Under the sliding shank of a pipe wrench we need a spring that lifts the shank off the passage floor, with about 50 N at rest.

The floor is a raised block, 66.8 mm long and 10 mm high, in a passage 17.5 mm wide. Its ends are rounded to 3.4 mm radius and lean inward 10° below that. Floor and walls meet in 2 mm fillets.

At rest the shank's lower edge stands 1.2 mm above the floor near its rear end and rises forward at 5°. In use the shank tips up another 2°, or comes down flat on the spring with the tool's full load on it, thousands of times. The edge is threaded, and the spring should keep it off the casting.

The spring goes in from the front and must stay there when the shank is taken out. Grit and water get in. Quantity: 20,000 a year.

A strip that can be pressed quite flat suits a gap this low, so I blank and bend it from hard spring steel, 0.91 mm thick and 15 mm wide, blackened.

It bows to a wide curve over the middle 30 mm, about 2 mm high at rest, and its arms match the shank's 5-degree slope. Before fitting, the curve has a radius of 95 mm, to give the 50 N.

A sharp knee would stand 2.7 mm high at rest and need 6 degrees more bend before fitting. Pressed flat, it would move about 4.3 mm. In a plain strip that means 6 × 206,000 × 0.91 × 4.3 / 60², about 1340 MPa. So each arm tapers to a waist of 5.9 mm near its foot and bends more evenly, which would bring even a sharp knee down to an estimated 1000 MPa, as long as the arms hang free.

They don't hang free to the end. Pressed level, they would sag about 1 mm below their feet, and the floor stops them. With a sharp knee still 0.5 mm off the floor, the bend that is left, 8 degrees a side, would be forced into some 10 mm beside it: 206,000 × 0.91 × 0.143 / 10, about 2700 MPa. The knee would yield, and the spring would lose its 50 N. Hence the wide curve. Pressed flat, it takes 206,000 × 0.91 / (2 × 95), about 990 MPa. I estimate that it gives about 50 N at rest. Both figures are still to be tested. The model shows the leaf at rest, with the curve flattened to about 170 mm radius.

The shank bears on the curve about 20 mm from the rear bend, where it would meet a sharp knee at 31 mm. The coil spring above the shank presses down on that same spot with 78 N, and would make the shank rest too low. So I ask the handle's designer to move that spring's pocket 8 mm back, to 12 mm from the bend. There its 78 × 12, about 940 N mm, is held by the leaf's 50 × 20, 1000 N mm. But the casting's rounded top falls away toward the rear, and would leave less than 1 mm of iron over the pocket's rear corner. So I also ask for 3 mm more iron there.

The ends turn down round a 3.7 mm inside radius, four thicknesses, and lean inward 10 degrees. They snap over the block and hold without a fastener. The corners are rounded.

The model, in FreeCAD:

```python
"""Leaf spring. Drawn in side view, about the centre of its rear bend."""

from math import radians, tan

import FreeCAD as App
import Part
from FreeCAD import Vector

ROCK_ON = 5
LEAF_T, LEAF_W, LEAF_R, LEAF_CORNER = 0.91, 15, 3.7, 1.5
LEAF_SPAN = 60
LEAF_KNEE = 31  # where the slopes of the two arms would meet
LEAF_CURVE = 30  # the knee is a curve about this long, drawn at rest; before fitting, its radius is 95
LEAF_LEG = 4
LEAF_HOOK = 10
LEAF_WAIST, LEAF_WAIST_X, LEAF_WAIST_R = 5, 10, 6  # each arm tapers from the knee to a waist, this far from its foot, and so bends evenly
LEAF_LAND = 2  # the leaf keeps its full width this far from knee and feet
LEAF_RISE = LEAF_KNEE * tan(radians(ROCK_ON))


def bow(rise, r):
    """The side view of the leaf, at r from the centres of its bends, as a solid wider than the leaf."""
    depth = 4 * LEAF_LEG
    lean = depth * tan(radians(LEAF_HOOK))
    knee = Vector(-LEAF_KNEE, rise, 0)
    # the curve touches both arms equally far from where they would meet
    reach = LEAF_CURVE / 2
    start, end = [knee + (Vector(x, 0, 0) - knee).normalize() * reach for x in (0, -LEAF_SPAN)]
    # its middle is the incentre of the triangle knee, start, end
    chord = (end - start).Length
    middle = (knee * chord + (start + end) * reach) * (1 / (chord + 2 * reach))
    curve = Part.Arc(start, middle, end).toShape()
    lines = Part.makePolygon([
        end,
        Vector(-LEAF_SPAN, 0, 0),
        Vector(lean - LEAF_SPAN, -depth, 0),
        Vector(-lean, -depth, 0),
        Vector(0, 0, 0),
        start,
    ])
    side = Part.Face(Part.Wire([curve, *lines.Edges])).makeOffset2D(r)
    return side.translated(Vector(0, 0, -LEAF_W)).extrude(Vector(0, 0, 2 * LEAF_W))


def leaf_plan(x0, x1):
    """The leaf seen from above, from x0 to x1, as (x, y)."""
    full, waist = LEAF_W / 2, LEAF_WAIST / 2
    arms = [(LEAF_LAND - LEAF_SPAN, full), (LEAF_WAIST_X - LEAF_SPAN, waist), (-LEAF_KNEE - LEAF_LAND, full),
            (LEAF_LAND - LEAF_KNEE, full), (-LEAF_WAIST_X, waist), (-LEAF_LAND, full)]
    edge = [(x0, full), *arms, (x1, full)]
    return [(x, -y) for x, y in edge] + edge[::-1]


def upright_edges(shape, z):
    """The edges along Y at z and -z."""
    return [e for e in shape.Edges
            if e.BoundBox.YLength > LEAF_W / 2 and abs(abs(e.CenterOfMass.z) - z) < 1e-3]


under, over = bow(LEAF_RISE, LEAF_R), bow(LEAF_RISE, LEAF_R + LEAF_T)

# the plan, raised from the ends of the legs
points = [Vector(x, -LEAF_LEG, z) for x, z in leaf_plan(-LEAF_SPAN - LEAF_W, LEAF_W)]
plan = Part.Face(Part.makePolygon(points + points[:1])).extrude(Vector(0, LEAF_W, 0))
plan = plan.makeFillet(LEAF_WAIST_R, upright_edges(plan, LEAF_WAIST / 2))
plan = plan.makeFillet(LEAF_CORNER, upright_edges(plan, LEAF_W / 2))

spring = plan.common(over).cut(under).removeSplitter()

# the corners of the feet
corners = [e for e in spring.Edges
           if abs(e.CenterOfMass.y + LEAF_LEG) < 1e-3 and abs(abs(e.CenterOfMass.z) - LEAF_W / 2) < 1e-3]
spring = spring.makeFillet(LEAF_CORNER, corners)

result = spring
Part.show(result)
```
